We need 2,000 levers a year for the measuring head of a portable roughness tester. The lever carries the stylus at one end and passes its movement to two inductive sensors.

Distances run back from the stylus axis:
- 0: stylus, 0.5 mm shank up through the lever, 0.8 mm shoulder against the underside.
- 5.3 mm: an M1.6 rest screw stops the underside.
- 8.6 mm: a loose coil spring, 1.1 mm outside, presses on top with 28 mN.
- 18.5 mm: pivot, a flat foil pad 4 x 1.4 mm on top.
- 13.5 and 23.5 mm: ferrite armatures, 3 mm long and 1.8 mm wide, on top. Their air gaps must be equal when level.

The lever moves in a 3 mm bore from 1.6 mm ahead to 10.2 mm back, then in a 4 mm wide channel closed at 25.8 mm. The tip moves from 0.2 mm below level to 0.7 mm above.

Tip force is 16 mN and changes by 2 mN over 50 µm; bending may cost 1% of the reading. On the lever, only the armatures may be magnetic.

A straight, solid bar suits this lever: pivot and armatures share one flat face, so the two air gaps come out equal without any bend to control. It is laser-cut from 1.21 mm 5052 aluminium sheet, which is light and non-magnetic, then drilled in a jig.

The bar is 1.4 mm wide and 25.8 mm long, and its tail ends flush with the rear armature. Only a change in bending spoils a reading. Taken as clamped at the pivot, the 2 mN change bends it by 0.002 x 18.5³ / (3 x 70,000 x 0.207) = 0.0003 mm. That is 0.6% of 50 µm, inside the 1% allowed.

The stylus hole is 0.55 mm, which leaves a thin glue line round the shank, and the shoulder on the underside sets the stylus's length.

Nothing else holds the spring's foot sideways, so it sits in a drilled seat 1.2 mm across and 0.35 mm deep to its drill point. There the bar widens to a 2 mm round boss, which leaves 0.4 mm of wall; the plain bar would leave 0.1 mm.

The part in OpenSCAD (millimetres):

```openscad
// Stylus lever.

$fn = 96;

STYLUS_D = 0.5;
LEVER_T = 1.21;
LEVER_W = 1.4;
LEVER_TIP = -0.8;
LEVER_END = 25;
LEVER_BOSS = 2;
SPRING_SEAT = [1.2, 0.35];  // diameter, depth
FORCE_X = 8.6;
BOND = 0.05;
eps = 0.01;

// The room of a blind hole along -z with its drill point.
module drilled(d, depth) {
    rotate_extrude()
        polygon([[0, eps], [d / 2, eps], [d / 2, -depth], [0, -depth - 0.3 * d]]);
}

module lever_outline() {
    hull()
        for (x = [LEVER_TIP + LEVER_W / 2, LEVER_END - LEVER_W / 2])
            translate([x, 0]) circle(d = LEVER_W);
    translate([FORCE_X, 0]) circle(d = LEVER_BOSS);
}

module lever() {
    difference() {
        linear_extrude(LEVER_T, center = true) lever_outline();
        cylinder(d = STYLUS_D + BOND, h = LEVER_T + 2 * eps, center = true);
        translate([FORCE_X, 0, LEVER_T / 2])
            drilled(SPRING_SEAT[0], SPRING_SEAT[1]);
    }
}

lever();
```
